In a small gripper, a motor turns an M4 lead screw, and this part rides along it to open and close both jaws. Datum: the screw's axis; the line through the two link pivots crosses it.
- Thread: a brass insert, M4 x 6 mm, 5 mm outside.
- Two drive links, 3 mm thick with round ends 7.6 mm wide, turn on 2.5 mm rivets 8 mm to either side of the axis. The rivets' heads lie 9.4 mm apart.
- Thrust up to 38 N. With the jaws wide open the links stand steeply, and each then carries up to 65 N.
- The screw's torque, up to 0.016 N m, must not turn the part. A fixed guide below has a slot 4.5 mm wide, from 5 to 10 mm under the axis.
- At the inner end of travel, two screw heads, 3 mm across and 4.5 mm to either side, reach to 4.1 mm behind the pivots.
- Two a year.

The part has forks, a keel and a cross bore within a few millimetres, and its forks are pulled in changing directions. Sintered PA12 needs no supports and is nearly as strong across its layers as along them, so I order it printed from nylon powder.

The body is 8 mm long and 9.4 mm thick, to suit the rivets. A 3.6 mm slot on each side takes a link with 0.3 mm above and below, and leaves fork cheeks of 2.9 mm. At 65 N the rivet presses on them with 65 / (2 x 2.9 x 2.5) = 4.5 N/mm², which nylon bears easily.

A keel 4 mm wide reaches 9 mm below the axis and runs in the guide's slot. It holds the screw's torque with only about 2 N.

The insert goes into a 5 mm bore from the front, and the screw passes on through 4.5 mm. A flat back, 4 mm behind the pivots, would almost touch the motor's screw heads, so a recess 1 mm deep clears them.

CAD program (CadQuery, mm):

```python
"""Slider."""

import cadquery as cq

CLEAR = {1.6: 1.8, 2.5: 2.9, 3: 3.4, 4: 4.5}  # clearance holes, ISO 273
GRIP_Z, LAYER, LAYER_GAP = 7, 3, 0.2
STACK = 3 * LAYER + 2 * LAYER_GAP
FRAME_Z = (-3, 15)
LINK_W = 7.6
SLIDER_L, SLIDER_PIN_Y, KEEL_W = 8, 8, 4
RIVET_HOLE = 2.6

slider = (
    cq.Workplane("XY")
    .slot2D(2 * SLIDER_PIN_Y + SLIDER_L, SLIDER_L, 90)
    .pushPoints([(0, -SLIDER_PIN_Y), (0, SLIDER_PIN_Y)])
    .circle(RIVET_HOLE / 2)
    .extrude(STACK / 2, both=True)
)

# forks for the drive links
fork_y = (4 * SLIDER_PIN_Y - LINK_W - 0.6) / 2
slider = slider.cut(
    cq.Workplane("XY")
    .pushPoints([(0, -fork_y), (0, fork_y)])
    .box(2 * SLIDER_L, 2 * SLIDER_PIN_Y, LAYER + 3 * LAYER_GAP)
)

# room for the heads of the motor's screws
slider = slider.cut(
    cq.Workplane("XY", origin=(-SLIDER_L / 2, 0, 0))
    .box(2, 2 * SLIDER_PIN_Y, LAYER + 3 * LAYER_GAP)
)

# keel
keel_h = GRIP_Z - FRAME_Z[0] - 1
slider = slider.union(
    cq.Workplane("XY", origin=(0, 0, -keel_h))
    .box(SLIDER_L, KEEL_W, keel_h, centered=(True, True, False))
)
slider = (
    slider.copyWorkplane(cq.Workplane("YZ", origin=(SLIDER_L / 2, 0, 0)))
    .cboreHole(CLEAR[4], 5, 6)
)

result = slider
```
